This part holds a wheel gearmotor in the side wall of a mower's sealed tub, and supports and seals its 12 mm shaft where it comes out. Measured from the tub's seat face on the shaft's axis, the tub offers a 48.2 mm bore, a flat ring round it out to 56 mm diameter, and four screw bosses at ±32 mm along and ±18 mm up, for 3.9 mm thread-forming screws. The gearbox is 42 mm across, with its face in the seat's plane, a 25 x 2 mm pilot and four M4 threads on a 35 mm circle at 45 degrees; the wheel's hub begins 16 mm outside the seat. It must bear 12 N m of torque and 130 N on the tyre, 37 mm outside the seat, in water jets and mud; 40,000 are needed a year.

The part has to line up a shaft, a bearing and a seal, and keep water out of the tub. I mould it in PA6-GF30, so that one core pin forms the pilot and the bearing's seat in line.

The plate is 77 x 59 x 4 mm. A ring of 47.8 mm centres it in the tub's bore. A groove 1.5 mm deep squeezes a 50 x 2 mm O-ring by a quarter on the tub's flat ring.

The torque puts 12 / (4 x 0.0367) = 82 N on each tub screw and 171 N on each M4 screw. The M4 holes are 5.94 mm, for pressed-in steel sleeves that take the clamping force, as plastic would creep under it. These holes lie inside the O-ring, so water could pass through them into the tub. Each M4 screw therefore takes a 4.1 x 8 x 1 mm bonded seal under its head, and each sleeve is pressed in with sealant round it, as the seal's rubber lip reaches only the sleeve's end.

The nose is 13 mm high and stays 3 mm short of the hub. It seats a 6801 bearing inside and a 12 x 20 x 4 mm lip seal outside, with a 2 mm web between them. Four ribs tie the nose to the plate.

The model, in CadQuery:

```python
"""Motor flange."""

import cadquery as cq

DRAFT = 1.0
SEAT_BORE = 48
SEAT_SCREW = (32, 18)
GEARBOX_D = 42
GEARBOX_PCD = 35
PILOT_D = 25
FLANGE_T = 4
LIMITER_D = 6  # steel sleeves in the flange take the clamp of the gearbox's screws
NOSE_H, NOSE_WEB, WEB_BORE = 13, (7, 9), 18.4  # the flange's nose, and the web between its bearing and its seal
BIG = (3.1, 4.3, 8)
SEAT_GRIP = 0.08  # a moulded bearing seat is so much smaller than its bearing; shoulders hold each bearing along its axis
BEARINGS = {"608": (8, 22, 7, 12.5), "625": (5, 16, 5, 8.5), "6801": (12, 21, 5, 14.9), "626": (6, 19, 6, 10.6)}  # bore, outside, width, inner ring


def ribs(start, reach, z0, z1, t=1.8, draft=0.5):
    """A pair of ribs along x, from start out to reach on either side, t thick at their root z0."""
    middle = (start + reach) / 2
    return (
        cq.Workplane("XY", origin=(0, 0, z0))
        .pushPoints([(-middle, 0), (middle, 0)])
        .rect(reach - start, t)
        .extrude(z1 - z0, taper=draft)
    )


def turned(points):
    """Half a section (radius, z), revolved about z."""
    return cq.Workplane("XZ").polyline(points).close().revolve(360, (0, 0), (0, 1))


def seat_radius(bearing):
    return (BEARINGS[bearing][1] - SEAT_GRIP) / 2


def ring_groove():
    """For a 50 x 2 O-ring, which it squeezes by a quarter."""
    return turned([(24.7, 0), (27.4, 0), (27.4, 1.5), (24.7, 1.5)])


def make_motor_flange():
    """z = 0 lies on the tub's seat and on the gearbox; a 6801 bearing and a 12 x 20 x 4 lip seal sit in the nose.
    The seal goes in last, from outside: until then a sleeve reaches the inner ring, against which the shaft is drawn in by its M6 thread."""
    outline = cq.Sketch().rect(2 * SEAT_SCREW[0] + 13, SEAT_BORE + 11).vertices().fillet(12)
    plate = cq.Workplane("XY").placeSketch(outline).extrude(FLANGE_T, taper=DRAFT)
    nose = cq.Workplane("XY", origin=(0, 0, 1)).circle(26.8 / 2).extrude(NOSE_H - 1, taper=DRAFT)
    spigot = turned([
        (GEARBOX_D / 2 + 0.3, 0),
        (SEAT_BORE / 2 - 0.1, 0),
        (SEAT_BORE / 2 - 0.15, -2.5),
        (SEAT_BORE / 2 - 0.6, -3),
        (GEARBOX_D / 2 + 0.8, -3),
    ])
    bore = turned([
        (0, 0),
        (PILOT_D / 2 + 0.1, 0),
        (PILOT_D / 2 + 0.05, 2),
        (10.9, 2),
        (seat_radius("6801"), 2.4),
        (seat_radius("6801"), NOSE_WEB[0]),
        (WEB_BORE / 2, NOSE_WEB[0]),
        (WEB_BORE / 2, NOSE_WEB[1]),
        (9.96, NOSE_WEB[1]),
        (10.02, NOSE_H - 0.4),
        (10.4, NOSE_H),
        (0, NOSE_H),
    ])
    ears = (
        cq.Workplane("XY")
        .rarray(2 * SEAT_SCREW[0], 2 * SEAT_SCREW[1], 2, 2)
        .circle(BIG[1] / 2)
        .extrude(FLANGE_T)
    )
    limiters = (
        cq.Workplane("XY")
        .polarArray(GEARBOX_PCD / 2, 45, 360, 4)
        .circle((LIMITER_D - 0.06) / 2)
        .extrude(FLANGE_T)
    )
    return (
        plate.union(nose)
        .union(spigot)
        .union(ribs(12.5, 36, 3, 9, 2))
        .union(ribs(12.5, 28, 3, 9, 2).rotate((0, 0, 0), (0, 0, 1), 90))
        .cut(bore)
        .cut(ring_groove())
        .cut(ears)
        .cut(limiters)
    )


result = make_motor_flange()
```
